The sensor head of an indoor truck overhangs the mast's cap at the front and is open underneath. This part closes it and carries what looks down from there. Yearly need: 1,000.

Take y from the middle and heights from the floor. The head's front sheet has a lower edge at 1,898, straight to y = ±124; from there it rises on both sides to ±164 at 1,939, where the side sheets begin. The corners are rounded to R12. Between the front sheet and the cap's face there are 28 mm of depth.

A depth camera of 75 g, 96 long and 22 deep, lies on the part and looks down through three 10 mm lenses at y = 0 and ±24. It is held by M3 screws at y = ±42. A warning lamp with an M12 thread points down at y = 90. The head is seen from below by people walking past.

Seen from below, the chin should look like part of the head, so it repeats the front sheet's lower edge: a flat of about 238 mm with both ends bent up at about 45°, R12 outside. A strip 26 mm wide fills the depth and leaves 2 mm to the cap, so the head can be set down without rubbing. Its ends stop 1.5 mm short of the side sheets' corners.

The load is only a small camera and a lamp; 2 mm DC01 is plenty and welds well to the thin sheets around it.

One slot, 66 x 14, serves all three lenses. It leaves 4 mm beyond the outer ones and 2 mm on each side, and needs no exact alignment as three separate holes would. Two 3.4 mm holes take the camera's screws, and a 12.5 mm hole the lamp. All are laser-cut in the flat blank.

The model, in build123d:

```python
"""Head chin."""

from math import radians, tan
from build123d import *

CLEAR = {3: 3.4, 4: 4.5, 5: 5.5, 6: 6.6, 8: 9, 10: 11, 12: 13.5}
SKIN_T = 2
BREAK = 0.3  # chamfer of the cut edges that a hand meets
SIDES = (-1, 1)
NOSE_X1 = 245
NOSE_Y = 164
CHIN_Y = 124
CHIN_Z0 = 1898
CHIN_Z1 = 1939
LIP_X = 217
CHIN_X, CHIN_R = (LIP_X + NOSE_X1 - SKIN_T) / 2, 12
LAMP_Y = 90


def pair(dx, dy):
    return [(s * dx / 2, s * dy / 2) for s in SIDES]


DEPTH_HOLES = pair(0, 84)


def path(points):
    """The edges along points."""
    spots, edges = [Vector(*p[:2]) for p in points], []
    last = spots[0]
    for point, before, at, after in zip(points[1:], spots, spots[1:], spots[2:]):
        a, b = (at - before).normalized(), (after - at).normalized()
        reach = point[2] * tan(radians(a.get_angle(b)) / 2) if len(point) > 2 else 0
        if (at - a * reach - last).length > 1e-6:
            edges.append(Edge.make_line(last, at - a * reach))
        if reach:
            edges.append(Edge.make_tangent_arc(at - a * reach, a, at + b * reach))
        last = at + b * reach
    return edges + [Edge.make_line(last, spots[-1])] * ((spots[-1] - last).length > 1e-6)


def outline(points):
    """The face inside points; the first is a sharp corner, or the outline starts between the last and the first."""
    start = [points[0] if len(points[0]) == 2 else tuple((a + b) / 2 for a, b in zip(points[0][:2], points[-1][:2]))]
    face = Face(Wire(path(start + list(points[len(points[0]) == 2:]) + start)))
    return face if face.normal_at().Z > 0 else -face


def turn(before, at, after):
    """1 where a run of points turns left, -1 where it turns right."""
    return 1 if (at[0] - before[0]) * (after[1] - at[1]) > (at[1] - before[1]) * (after[0] - at[0]) else -1


def inset(points, d):
    """The open run of points, moved d to its left."""
    ways = [(Vector(*b[:2]) - Vector(*a[:2])).normalized() for a, b in zip(points, points[1:])]
    normals, moved = [Vector(-w.Y, w.X) for w in ways], []
    for k, (p, a, b) in enumerate(zip(points, normals[:1] + normals, normals + normals[-1:])):
        q = Vector(*p[:2]) + (a + b) * (d / (1 + a.dot(b)))
        moved.append((q.X, q.Y, p[2] - d * turn(*points[k - 1:k + 2])) if len(p) > 2 else (q.X, q.Y))
    return moved


def folded(points, t, r=0):
    """Section of a sheet that lies t to the left of points; r is the inside radius where a corner names none of its own."""
    corners = [p if len(p) > 2 else (*p, r + t * (turn(a, p, b) > 0)) for a, p, b in zip(points, points[1:], points[2:])]
    face = [points[0], *corners, points[-1]]
    return outline(face + inset(face, t)[::-1])


def across(half):
    """The points on the +x side, with their images on the -x side before them."""
    return [(-p[0], *p[1:]) for p in half[::-1]] + list(half)


def boss(d, z0, z1, points=((0, 0),), on=Plane.XY, mode=Mode.ADD):
    """Round bosses from z0 to z1 along the normal of the plane."""
    with Locations(*[on.location * Pos(x, y, (z0 + z1) / 2) for x, y in points]):
        Cylinder(d / 2, z1 - z0, mode=mode)


def holes(d, z0, z1, points=((0, 0),), on=Plane.XY):
    boss(d, z0, z1, points, on, Mode.SUBTRACT)


def break_edges(blank, t, size, holes_too=False):
    """Chamfers the cut edges on both faces of a sheet or plate t thick, or both ends of a section t long; round holes only if asked. A size of 0 leaves it as cut."""
    normals = {}
    for face in blank.faces():
        for edge in face.edges():
            normals.setdefault(edge, []).append(face.normal_at(edge @ 0.5))
    if size:
        chamfer([e for e, n in normals.items() if n[0].get_angle(n[-1]) > 60 and (holes_too or not e.is_closed) and abs(e.length - t) > t / 100], size)


edge = BREAK

with BuildPart() as chin:  # about the middle of its width
    extrude(Plane.YZ * folded(across([(CHIN_Y, CHIN_Z0), (NOSE_Y - 1.5, CHIN_Z1 - 1.5)]), SKIN_T, CHIN_R - SKIN_T), CHIN_X - LIP_X, both=True)
    with BuildSketch(Plane.XY.offset(CHIN_Z0)):  # the depth camera looks down here
        SlotOverall(66, 14, rotation=90)
    extrude(amount=SKIN_T, mode=Mode.SUBTRACT)
    holes(CLEAR[3], CHIN_Z0, CHIN_Z0 + SKIN_T, DEPTH_HOLES)
    holes(12.5, CHIN_Z0, CHIN_Z0 + SKIN_T, [(0, LAMP_Y)])
    break_edges(chin, SKIN_T, edge)

result = chin.part
```
